Please design the conductor that brings the middle phase of a 10 kV line down through a rooftop tower into the switch room.

Zero is the upper bolt, on the face that the bar lies against. There a bushing offers a flat with an M10 thread. A surge arrester offers a second M10 thread in the same upright plane, 898 mm lower. The bar ends on a level busbar 50 mm wide, whose top is 1625.5 mm below zero; its M10 bolt stands upright, 34 mm in front of the plane.

The tower may sit 3 mm off in any direction. The bar goes in last, through a hatch of 680 x 950 mm. It carries 400 A steadily and 12.5 kA for one second. The outer phases hang 300 mm to either side, and the busbar of one, also 50 mm wide, crosses in front of the foot at the level of ours, its middle 200 mm from the foot's bolt; keep 130 mm of air to them and 120 mm to earthed steel. The air is damp and unheated. We build 120 a year.

Three bolts, two in an upright plane and one in a level one, suggest a flat bar with a single bend. It is aluminium 1350, 50 x 5 mm, laser-cut and folded to an inside radius of 8 mm.

Between its laps the bar is narrowest beside the arrester's bolt, where 39 x 5 mm remains: 400 A / 195 mm² = 2.1 A/mm². A fault of 12.5 kA warms that section by about 50 K in its second. With bars 50 mm wide at a pitch of 300 mm, 250 mm of air is left between the upright bars. The busbar that crosses in front of the foot is nearer: 200 - 25 - 25 = 150 mm, still more than the 130 mm asked for.

All three holes are slots, 11 x 19 mm, because the tower's place isn't exact. The upper two run upright and the one in the foot runs across, so each gives 4.5 mm either way. Fore and aft the bar itself gives: its lower 730 mm flexes by 3 mm under a few newtons.

The foot reaches 25 mm beyond its bolt, for a full lap. The metal stays bare; the laps are brushed and greased at fitting.

CAD program (FreeCAD, mm):

```python
"""Middle down bar.

The origin is at the upper bolt, in the middle of the bar's thickness: 2.5 in front (-y) of the face that the bar lies against.
"""

from math import sqrt

import FreeCAD as App
import Part
from FreeCAD import Vector

TOWER_TOP = 4270
TOWER_Y, TOWER_D = 300, 600
BAR_SLOT = (11, 19)
ARRESTER_Z = 3200
WALL_BUSHING = (-172, 262)  # its terminal holes, from the mounting face
PADDLE_T = 12
POLE_Y = 560
BAR_W, BAR_T, BAR_R, CROSS_Z = 50, 5, 8, 2470
RIGHT = Vector(1, 0, 0)
BACK = Vector(0, 1, 0)
UP = Vector(0, 0, 1)


def slot(centre, along, through, width, length):
    """A cutter for a slot, reaching one bar thickness to each side of its centre."""
    start = centre - through * BAR_T
    side = through.cross(along) * (width / 2)
    reach = along * ((length - width) / 2)
    tip = along * (length / 2)
    a, b = start - reach - side, start + reach - side
    c, d = start + reach + side, start - reach + side
    wire = Part.Wire([
        Part.LineSegment(a, b).toShape(),
        Part.Arc(b, start + tip, c).toShape(),
        Part.LineSegment(c, d).toShape(),
        Part.Arc(d, start - tip, a).toShape(),
    ])
    return Part.Face(wire).extrude(through * (2 * BAR_T))


DOWN_BAR_Y = (TOWER_D - PADDLE_T - BAR_T) / 2

drop, (w, length) = TOWER_TOP + WALL_BUSHING[0], BAR_SLOT
foot, hole = CROSS_Z + BAR_T - drop, POLE_Y - TOWER_Y - DOWN_BAR_Y

# The bar's side profile, with both arcs of the bend about one centre
x, t, top, end = -BAR_W / 2, BAR_T / 2, 16, hole - BAR_W / 2
bend_y, bend_z = -t - BAR_R, foot + t + BAR_R
inner, outer = BAR_R / sqrt(2), (BAR_R + BAR_T) / sqrt(2)

p1 = Vector(x, t, top)
p2 = Vector(x, t, bend_z)
p3 = Vector(x, bend_y, foot - t)
p4 = Vector(x, end, foot - t)
p5 = Vector(x, end, foot + t)
p6 = Vector(x, bend_y, foot + t)
p7 = Vector(x, -t, bend_z)
p8 = Vector(x, -t, top)

profile = Part.Wire([
    Part.LineSegment(p1, p2).toShape(),
    Part.Arc(p2, Vector(x, bend_y + outer, bend_z - outer), p3).toShape(),
    Part.LineSegment(p3, p4).toShape(),
    Part.LineSegment(p4, p5).toShape(),
    Part.LineSegment(p5, p6).toShape(),
    Part.Arc(p6, Vector(x, bend_y + inner, bend_z - inner), p7).toShape(),
    Part.LineSegment(p7, p8).toShape(),
    Part.LineSegment(p8, p1).toShape(),
])
part = Part.Face(profile).extrude(RIGHT * BAR_W)

for z in (0, ARRESTER_Z - drop):
    part = part.cut(slot(Vector(0, 0, z), UP, BACK, w, length))
part = part.cut(slot(Vector(0, hole, foot), RIGHT, UP, w, length))

result = part
Part.show(result)
```
